We need the small gear on the motor of a toy drone's rotor drive. The motor's shaft is 1.0 mm steel, knurled, and sticks out 5 mm. It turns at up to 43,000 rpm and gives at most 1.0 mN m.

The mating wheel is acetal: module 0.3, 54 teeth, 20° pressure angle, profile shift −0.3, with teeth thinned by 0.09 mm for backlash. Its teeth lie 0.3 to 2.1 mm from the motor's face, and its axis is 9.45 mm from the motor's. The wheel may float axially by up to 0.3 mm, only away from the motor.

The gear is pushed on the shaft from its free end and has to stay there without glue. It runs dry, outdoors, from 0 to 40 °C. Make it for 400,000 a year, four to a craft.

The centre distance gives the teeth: 2 × 9.45 / 0.3 − 54 = 9. A shift of +0.3 matches the wheel's −0.3 and keeps that distance. It also thickens the root, which so few teeth need: 0.58 mm of plastic remains between tooth root and bore, against 0.49 mm without the shift.

At the pitch radius of 1.35 mm the motor pushes with 1.0 / 1.35 = 0.74 N. That is little enough for moulded nylon, which runs well dry against acetal.

The gear is 2.5 mm long, more than the wheel's 1.8 mm. Pressed on to 0.2 mm from the motor's face, it reaches to 2.7 mm, and the wheel at most to 2.1 + 0.3 = 2.4 mm, so the wheel keeps its full tooth width as it floats. The bore is 0.97 mm, a press of 0.03 mm on the knurled shaft. A 0.3 mm lead-in at one end starts the shaft straight. The outline is the same all along, so the mould is a plain toothed cavity with a core pin.

CAD program (CadQuery, mm):

```python
"""Pinion. z points toward the motor: the end with the lead-in, at z = 2.5, goes on the shaft first and stops 0.2 mm from the motor's face."""

from math import acos, cos, degrees, pi, radians, sin, tan
import cadquery as cq

MODULE = 0.3
PINION_TEETH = 9
SHIFT = 0.3
PINION_FACE = 2.5
PINION_BORE = 0.97


def lean(height, draft):
    return abs(height) * tan(radians(draft))


def polar(r, angle):
    return r * cos(radians(angle)), r * sin(radians(angle))


def gear_outline(module, teeth, shift=0.0):
    """Involute teeth of 20 degrees, the first on +x."""
    pitch, pressure = module * teeth / 2, radians(20)
    base, tip, root = pitch * cos(pressure), pitch + module * (1 + shift), pitch - module * (1.25 - shift)
    involute = lambda a: tan(a) - a
    half = lambda r: degrees((pi / 2 + 2 * shift * tan(pressure)) / teeth + involute(pressure) - involute(acos(min(base / r, 1))))
    middle = (max(base, root) + tip) / 2 - 0.2 * module
    step = 360 / teeth
    outline = cq.Workplane("XY").moveTo(*polar(root, -half(root)))
    for k in range(teeth):
        a = k * step
        outline = (
            outline
            .threePointArc(polar(middle, a - half(middle)), polar(tip, a - half(tip)))
            .lineTo(*polar(tip, a + half(tip)))
            .threePointArc(polar(middle, a + half(middle)), polar(root, a + half(root)))
            .threePointArc(polar(root, a + step / 2), polar(root, a + step - half(root)))
        )
    return outline.close()


def make_pinion():
    lead_in = cq.Solid.makeCone(
        (PINION_BORE + 0.3) / 2,
        (PINION_BORE + 0.3) / 2 - lean(0.3, 30),
        0.3,
        cq.Vector(0, 0, PINION_FACE),
        cq.Vector(0, 0, -1),
    )
    return (
        gear_outline(MODULE, PINION_TEETH, SHIFT)
        .extrude(PINION_FACE)
        .faces(">Z")
        .workplane(origin=(0, 0, PINION_FACE))
        .hole(PINION_BORE)
        .cut(cq.Workplane(obj=lead_in))
    )


result = make_pinion()
```
